- Holds a small stalk aerial inside a drone's tail, so that it points straight down through the skin.
- Datum: axis of a 25.4 mm aluminium cross tube; x aft, z up. The tube's end is free when the part is fitted. The part's middle is 262 mm from the tube's middle; an upright 4 mm pin hole goes through the tube 384 mm from its middle, near that end.
- Aerial: 9 g, on a stalk about 75 mm long, with an M5 stud 8 mm long on top and an 8 mm collar below it. Its axis is 17.5 mm aft of the tube's, where the skin has a 10 mm hole.
- Its thin coaxial lead arrives from above, at the top of the stud.
- The aerial is taken off with the tail, so its thread must stand repeated use.
- Vibration, wind on the stalk, some rain.
- 100 a year.

The load is a 9 g aerial in the wind; what matters is that it stands upright and on the skin's hole. A closed ring carries it with the fewest pieces, since the tube's end is free. It slides on and is bonded, with no clamp screws to shake loose. But a round ring sets neither its angle nor its place along the tube, and the skin's hole leaves only 1 mm all round the aerial's collar. So a jig, pinned in the tube's 4 mm hole, must hold the seat level and the part's middle 122 mm inboard of that hole until the adhesive has set.

It is printed from PA12 powder, 12 mm wide. The 25.7 mm bore leaves 0.15 mm all round for adhesive, and the ring's wall is about 2.7 mm.

A block on the aft side reaches 12 mm below the tube's axis and ends in a flat seat for the aerial. The hole there is 6 mm, for a melted-in M5 insert, because a thread cut in nylon would wear with each removal of the tail. The hole runs right through to the top, so the lead comes down to the stud.

The part in CadQuery (millimetres):

```python
"""Aerial holder. On the rear cross tube, inside the tail."""

import cadquery as cq

TUBE_D = 25.4
CROSS_X = {-1: -178, 1: 190}
CLAMP_R = 15.5
TAIL_AERIAL_AT = (207.5, 262)
HOLDER_LOW = -12

x = TAIL_AERIAL_AT[0] - CROSS_X[1]

block = cq.Workplane("XY", origin=(0, 0, HOLDER_LOW)).box(
    x + 6, 12, -HOLDER_LOW, centered=(False, True, False)
)
tube = cq.Workplane("XZ").circle((TUBE_D + 0.3) / 2).extrude(6, both=True)
aerial = (
    cq.Workplane("XY", origin=(x, 0, HOLDER_LOW))
    .circle(6 / 2)
    .extrude(CLAMP_R - HOLDER_LOW)
)

holder = (
    cq.Workplane("XZ")
    .circle(CLAMP_R)
    .extrude(6, both=True)
    .union(block)
    .cut(tube)
    .cut(aerial)
)

result = holder
```
